Needed: the shaft of a frameless electric motor that drives a planetary gearbox and carries a holding brake. It turns at up to 5,300 rpm, with 15 N m at most. Positions are along the axis from the inner face of the brake-side bearing, positive toward the gearbox.

- Two ball bearings 17 x 35 x 10, at -10 to 0 and 49 to 59 mm.
- Magnet ring of the motor: bore 72, at 16.5 to 45.5 mm; the stator round it has an 87 mm bore.
- Brake hub: bore 14, at -36 to -18 mm, with a 5 x 5 x 16 key centred at -27.
- Gearbox sun: bore 14, at 65 to 86 mm, with the same key centred at 75.
- Angle sensor: a magnet of 6 mm diameter and 5 mm length whose free face lies at -59.5 mm. Steel round it weakens its field.
- Eight shafts a year.

Diameters step down from the magnet ring to both ends, so everything slides on from its own side and the shaft is turned from two ends. The bearing seats are ground to 17.01 mm for a light press, against 22 mm shoulders.

C45 is enough. At 15 N m a 14 mm end, counted as 11 mm because of its key seat, sees 57 MPa in shear. The key bears 97 MPa on its side.

A solid drum under the 72 mm magnet ring would be heavy. Six 20 mm holes take out about 0.47 kg and leave 3 mm between them and at the rim. A 76 mm collar stops the ring as it is slid on.

The sensor's magnet sits only 1.5 mm deep in the shaft's end. That centres it for gluing, while 3.5 mm stands clear of the steel.

CAD program (OpenSCAD, mm):

```openscad
// Rotor shaft. Z runs toward the gearbox; the inner face of the brake-side bearing, from which the brief measures, lies at Z = 44.

$fn = 192;
eps = 0.01;

LEAD_IN = 0.5;
SLIP = 0.03;  // off a shaft that slides in
GRIP = 0.01;  // and on one that is pressed in
BRAKE_Z = 32;
WALL_Z = 44;
REDUCER_Z = 105;
STATOR_Z = 62.5;
STACK = 25;
ROTOR_BORE = 72;
MOTOR_BEARING = [17, 35, 10];  // 6003
MOTOR_BEARING_Z = [34, 93];
SHAFT_D = 14;
SHAFT_END = -12;
SHAFT_TIP = 129;
MOTOR_KEY = [5, 5, 16];  // DIN 6885 A
MOTOR_KEY_Z = [17, 119];
ROTOR_HOLES = [for (k = [0:5]) 23 * [cos(30 + 60 * k), sin(30 + 60 * k)]];
ROTOR_HOLE_D = 20;
MAGNET_D = 6;
MAGNET_SET = 1.5;
KEY_SEAT_DEPTH = 3;  // DIN 6885

module rod(d, start, end, at = [0, 0]) {
    translate([at[0], at[1], start])
        cylinder(d = d, h = end - start);
}

// A solid of revolution about Z from corners [diameter, z].
module turned(profile) {
    rotate_extrude()
        polygon([for (p = profile) [p[0] / 2, p[1]]]);
}

// On the floor of a seat on the +X side of a shaft.
module key_place(shaft_d, z) {
    translate([shaft_d / 2 - KEY_SEAT_DEPTH, 0, z])
        rotate([0, 90, 0])
            children();
}

module make_key(key) {
    width = key[0];
    height = key[1];
    length = key[2];
    linear_extrude(height)
        hull()
            for (side = [-1, 1])
                translate([side * (length - width) / 2, 0])
                    circle(d = width);
}

C = LEAD_IN;
JOURNAL_D = MOTOR_BEARING[0] + GRIP;
ROTOR_Z = [STATOR_Z - 2, STATOR_Z + STACK + 2];
TAIL_D = SHAFT_D - 0.02;
DRUM_D = ROTOR_BORE - SLIP;
ROTOR_SHAFT = [
    [0, SHAFT_END],
    [TAIL_D - 2 * C, SHAFT_END],
    [TAIL_D, SHAFT_END + C],
    [TAIL_D, BRAKE_Z - 2],
    [JOURNAL_D - 2 * C, BRAKE_Z - 2],
    [JOURNAL_D, BRAKE_Z - 2 + C],
    [JOURNAL_D, WALL_Z],
    [22, WALL_Z],
    [22, ROTOR_Z[0] - 3],
    [ROTOR_BORE + 4, ROTOR_Z[0] - 3],
    [ROTOR_BORE + 4, ROTOR_Z[0]],
    [DRUM_D, ROTOR_Z[0]],
    [DRUM_D, ROTOR_Z[1] - C],
    [DRUM_D - 2 * C, ROTOR_Z[1]],
    [22, ROTOR_Z[1]],
    [22, MOTOR_BEARING_Z[1]],
    [JOURNAL_D, MOTOR_BEARING_Z[1]],
    [JOURNAL_D, REDUCER_Z - C],
    [JOURNAL_D - 2 * C, REDUCER_Z],
    [TAIL_D, REDUCER_Z],
    [TAIL_D, SHAFT_TIP - C],
    [TAIL_D - 2 * C, SHAFT_TIP],
    [0, SHAFT_TIP]
];
MAGNET_SEAT = [MAGNET_D + 0.1, MAGNET_SET];

difference() {
    turned(ROTOR_SHAFT);

    for (place = ROTOR_HOLES)
        rod(ROTOR_HOLE_D, ROTOR_Z[0] - 3 - eps, ROTOR_Z[1] + eps, place);

    for (z = MOTOR_KEY_Z)
        key_place(SHAFT_D, z)
            make_key(MOTOR_KEY);

    rod(MAGNET_SEAT[0], SHAFT_END - eps, SHAFT_END + MAGNET_SEAT[1]);
}
```
